Please design the wall that runs across our mobile base and ties its deck to its floor plate. Two go into each base, so 200 a year.

Take the base's centre as datum. The deck's underside lies 104 mm above the floor plate's top. Both plates have countersunk holes for M5 × 16 screws at 70 and 200 mm either side of the middle, on a line 114 mm from the centre. The deck is 7.94 mm thick and the floor plate 4.76. A battery fills the space up to 109.5 mm from the centre, and other walls begin at 118. The wall may be up to 480 mm long.

Each wall carries half of a 145 kg machine, say 711 N at its middle, between wheels 400 mm apart. It works indoors, and the plates must come off again for service.

The load asks little. A plate 104 mm high and 7.94 thick, loaded at mid-span with 711 N × 400 / 4 = 71 N m, sees about 5 MPa. The screws decide the thickness: an M5 thread in the edge leaves about 1.5 mm of steel on each side.

That lets the wall be one flat piece, with no angles, nuts or welds. I cut it by laser from S235, which is cheap and takes a good thread, then tap both edges in a jig and paint it with the threads masked.

It is 464 mm long, so the outer screws at 200 have 32 mm of plate beyond them. The threads are 13 mm deep. Through the floor plate an M5 × 16 enters by 11.2 mm, and through the deck by 8, so neither bottoms. Top and bottom are alike, so the wall can't be fitted upside down.

The part in CadQuery (millimetres):

```python
"""Cross wall, drawn lying flat: length along X, height along Y, thickness up from Z = 0.
The origin is the middle of one broad face, not the base's centre."""

import cadquery as cq

PITCH = {2: 0.4, 2.5: 0.45, 3: 0.5, 4: 0.7, 5: 0.8, 6: 1, 8: 1.25}
WALL_T, WALL_H, WALL_THREAD = 7.94, 104, 13
FLOOR_W = 464
CROSS_SCREWS = (-200, -70, 70, 200)


def core_depth(m, depth):
    """How deep the tap drill goes for a blind thread."""
    return depth + 2 * PITCH[m]


def tap(body, face, places, m, depth):
    """Blind threads in a face, with places given from the face's middle."""
    return (
        body.faces(face)
        .workplane(centerOption="CenterOfBoundBox")
        .pushPoints(places)
        .hole(m, depth)
        .pushPoints(places)
        .hole(m - PITCH[m], core_depth(m, depth))
    )


length = FLOOR_W
screws = CROSS_SCREWS

plate = cq.Workplane("XY").box(length, WALL_H, WALL_T, centered=(True, True, False))
for face in ("<Y", ">Y"):
    plate = tap(plate, face, [(x, 0) for x in screws], 5, WALL_THREAD)

result = plate
```
